A welding robot's supply bundle (current, gas and control) plugs into a feeder box on the elbow, and its weight must not hang on the sockets. A small bracket is wanted to strap it to, 300 a year.

It shares one M5 screw with a flat cover; take that screw as datum. On one side the cover's edge is 7.5 away. On the other a round bulge begins 21 away. The feeder's floor is 81 above. The strap, 9 wide and 1.8 thick, should hold the bundle 10 to 25 behind the cover and 30 to 40 above the screw. The bundle pulls with 20 N, jerks included, in any direction as the elbow turns.

With 20 N to carry and one screw to hang from, a bent strip is enough. It is laser cut from 1.52 mm DC01, which folds without cracking at an inside radius equal to its thickness, and then powder coated.

The strip is 14 wide, which just stays inside the cover's edge. One leg, 45 long, lies flat on the cover with a 5.5 mm hole 8 from its end. The other stands out 27 and has a 10 × 4 slot for the strap, with 5 mm of metal on each side.

The worst pull is back from the cover and about 27° down, as the strap sits 32 above the screw's head and 16 out from the flat leg. Its lever is √(32² + 16²) = 36. It bends the flat leg just above the screw's head: 20 × 36 = 720 N mm on a section of 5.4 mm³, or 133 MPa. That is close to what soft sheet bears, so a snagged bundle will bend the tab.

The part in build123d (millimetres):

```python
"""Supply tab. x points back from the cover and z up; the screw's axis meets the cover's face at (117, -58, 145)."""

import math
from typing import NamedTuple
from build123d import *

ELBOW_OFFSET = 145  # height of the cover's centre above the origin
LEAD_IN = 0.6  # chamfer at the mouth of a seat
PITCH = {3: 0.5, 4: 0.7, 5: 0.8, 6: 1, 8: 1.25, 10: 1.5, 12: 1.75, 14: 1, 16: 2, 20: 1.5, 32: 1.5}
CLEARANCE = {3: 3.4, 4: 4.5, 5: 5.5, 6: 6.6, 8: 9, 10: 11, 12: 13}
THIN = 1.52


def point(axis, level, a=0, b=0):
    return {"X": (level, a, b), "Y": (a, level, b), "Z": (a, b, level)}[axis[-1]]


def sign(up):
    return -1 if up[0] == "-" else 1


def seat(up, level, a=0, b=0, turn=0):
    """A place whose z points along up, and whose x is turned from a toward b."""
    return Plane(point(up, level, a, b), x_dir=point(up, 0, *polar(1, turn)), z_dir=point(up, sign(up))).location


def polar(radius, angle, centre=(0, 0)):
    return centre[0] + radius * math.cos(math.radians(angle)), centre[1] + radius * math.sin(math.radians(angle))


def bolt_circle(diameter, count, start=0, centre=(0, 0)):
    return [polar(diameter / 2, start + 360 * k / count, centre) for k in range(count)]


def rectangle(a0, b0, a1, b1, radius=0):
    return [(a0, b0, radius), (a1, b0, radius), (a1, b1, radius), (a0, b1, radius)]


def turns(corners):
    """For each corner: its place, its radius, the way in, the way out and the angle that the outline turns by."""
    spots = [complex(*c[:2]) for c in corners]
    for k, c in enumerate(corners):
        into, out = spots[k] - spots[k - 1], spots[(k + 1) % len(spots)] - spots[k]
        into, out = into / abs(into), out / abs(out)
        yield spots[k], c[2] if len(c) > 2 else 0, into, out, math.atan2((out / into).imag, (out / into).real)


def segments(corners):
    """Lines (start, end) and arcs (start, end, middle, centre, turn) of an outline, as complex numbers."""
    bends, found = [], []
    for spot, radius, into, out, angle in turns(corners):
        leg = radius * math.tan(abs(angle) / 2)
        start, end = spot - leg * into, spot + leg * out
        centre = start + 1j * into * math.copysign(radius, angle)
        bends.append((start, end, centre + (start - centre) * complex(math.cos(angle / 2), math.sin(angle / 2)), centre, angle))
    for bend, following in zip(bends, bends[1:] + bends[:1]):
        if abs(bend[1] - bend[0]) > 1e-6:
            found.append(bend)
        if abs(following[0] - bend[1]) > 1e-6:
            found.append((bend[1], following[0]))
    return found


def face_through(corners, place):
    edges = []
    for segment in segments(corners):
        start, end, *middle = [place(p.real, p.imag) for p in segment[:3]]
        edges.append(Edge.make_three_point_arc(start, *middle, end) if middle else Edge.make_line(start, end))
    return Face(Wire(edges))


def sketch(axis, level, corners):
    return face_through(corners, lambda a, b: point(axis, level, a, b))


def prism(axis, corners, start, end, mode=Mode.ADD):
    """An outline extruded between two levels."""
    return extrude(sketch(axis, start, corners), amount=abs(end - start), dir=point(axis, math.copysign(1, end - start)), mode=mode)


def revolved(axis, profile, centre=(0, 0), mode=Mode.ADD):
    """A profile of corners (radius, level) revolved about an axis through centre."""
    half = face_through(profile, lambda r, level: point(axis, level, centre[0] + r, centre[1]))
    return revolve(half, Axis(point(axis, 0, *centre), point(axis, 1)), mode=mode)


class Holes(NamedTuple):
    """Holes drilled into a face that looks along up. kind: through, blind, reamed, tapped or tapped through. sink: a counterbore's diameter and depth.

    frame: where slanted holes lie in their piece."""

    up: str
    level: float
    at: list
    d: float
    depth: float
    kind: str = "through"
    sink: tuple = ()
    frame: Location = Location()

    @property
    def drill(self):
        return round(self.d - PITCH[self.d] + 0.01, 1) if "tapped" in self.kind else self.d

    @property
    def drilled(self):
        return self.depth + {"tapped": 3 * PITCH.get(self.d, 0), "reamed": 1.5}.get(self.kind, 0)

    def heads(self, lift=0):
        """Where the screws' heads bear."""
        level = self.level + sign(self.up) * (lift - (self.sink[1] if self.sink else 0))
        return [self.frame * seat(self.up, level, a, b) for a, b in self.at]

    def threads(self):
        end = self.level - sign(self.up) * self.depth
        return [{"male": False, "d": self.d, "pitch": PITCH[self.d], "from": point(self.up, self.level, *at), "to": point(self.up, end, *at)} for at in self.at]


class Bore(NamedTuple):
    """A round seat cut from top to floor; a fit has a lead-in."""

    up: str
    top: float
    floor: float
    d: float
    centre: tuple = (0, 0)
    fit: bool = True


class Pocket(NamedTuple):
    """An outline cleared from top to floor."""

    up: str
    top: float
    floor: float
    corners: list


def cut(*features):
    """Takes holes, bores and pockets out of the piece that is being built."""
    for f in features:
        if isinstance(f, Pocket):
            prism(f.up, f.corners, f.floor, f.top, Mode.SUBTRACT)
        elif isinstance(f, Bore):
            r, out = f.d / 2, sign(f.up)
            mouth = [(r, f.top - out * LEAD_IN), (r + LEAD_IN, f.top)] if f.fit else [(r, f.top)]
            revolved(f.up, [(0, f.floor), (r, f.floor), *mouth, (0, f.top)], f.centre, Mode.SUBTRACT)
        else:
            r, core = f.d / 2, f.drill / 2
            mouth = [(0, 0), (f.sink[0] / 2, 0), (f.sink[0] / 2, -f.sink[1]), (r, -f.sink[1])] if f.sink else [(0, 0), (r, 0)]
            run_out = [(core, -f.depth), (core, -f.drilled)] if f.kind == "tapped" else []
            tip = (0, -f.depth) if "through" in f.kind else (0, -f.drilled - core * math.tan(math.radians(31 if f.kind == "blind" else 20)))
            tool = revolved("Z", [*mouth, (r, -f.drilled if f.kind == "reamed" else -f.depth), *run_out, tip], mode=Mode.PRIVATE)
            with Locations(*[f.frame * seat(f.up, f.level, *at) for at in f.at]):
                add(tool, mode=Mode.SUBTRACT)


ELBOW_REAR = 110
AXIS_4 = (0, ELBOW_OFFSET)
REAR_TAPS = Holes("+X", ELBOW_REAR, bolt_circle(116, 4, 0, AXIS_4), 5, 10.5, "tapped")
REAR_COVER_THICK = 7
REAR_COVER_HOLES = Holes("+X", ELBOW_REAR + REAR_COVER_THICK, REAR_TAPS.at, CLEARANCE[5], REAR_COVER_THICK)


def folded(axis, path, start, end):
    """Thin sheet bent along a path that runs on its outside and turns one way; the inside radius is its thickness."""
    spots = [complex(*p) for p in path]
    ways = [(b - a) / abs(b - a) for a, b in zip(spots, spots[1:])]
    side = 1j * math.copysign(THIN, (ways[1] / ways[0]).imag)
    inner = [spots[0] + side * ways[0], *[p + side * (a + b) / (1 + (b / a).real) for p, a, b in zip(spots[1:], ways, ways[1:])], spots[-1] + side * ways[-1]]
    radii = [0, *[THIN] * (len(path) - 2), 0]
    prism(axis, [(p.real, p.imag, 2 * r) for p, r in zip(spots, radii)] + [(p.real, p.imag, r) for p, r in zip(inner, radii)][::-1], start, end)


TAB_PATH, TAB_WIDE = [(REAR_COVER_HOLES.level, ELBOW_OFFSET - 8), (REAR_COVER_HOLES.level, 182), (144, 182)], 14
TAB_HOLE = Holes("+X", REAR_COVER_HOLES.level + THIN, REAR_TAPS.at[2:3], CLEARANCE[5], THIN)
TAB_Y = TAB_HOLE.at[0][0]
TAB_SLOT = rectangle(129, TAB_Y - 2, 139, TAB_Y + 2, 2)

with BuildPart() as tab:
    folded("Y", TAB_PATH, TAB_Y - TAB_WIDE / 2, TAB_Y + TAB_WIDE / 2)
    cut(TAB_HOLE, Pocket("+Z", TAB_PATH[2][1], TAB_PATH[2][1] - THIN, TAB_SLOT))

result = tab.part
```
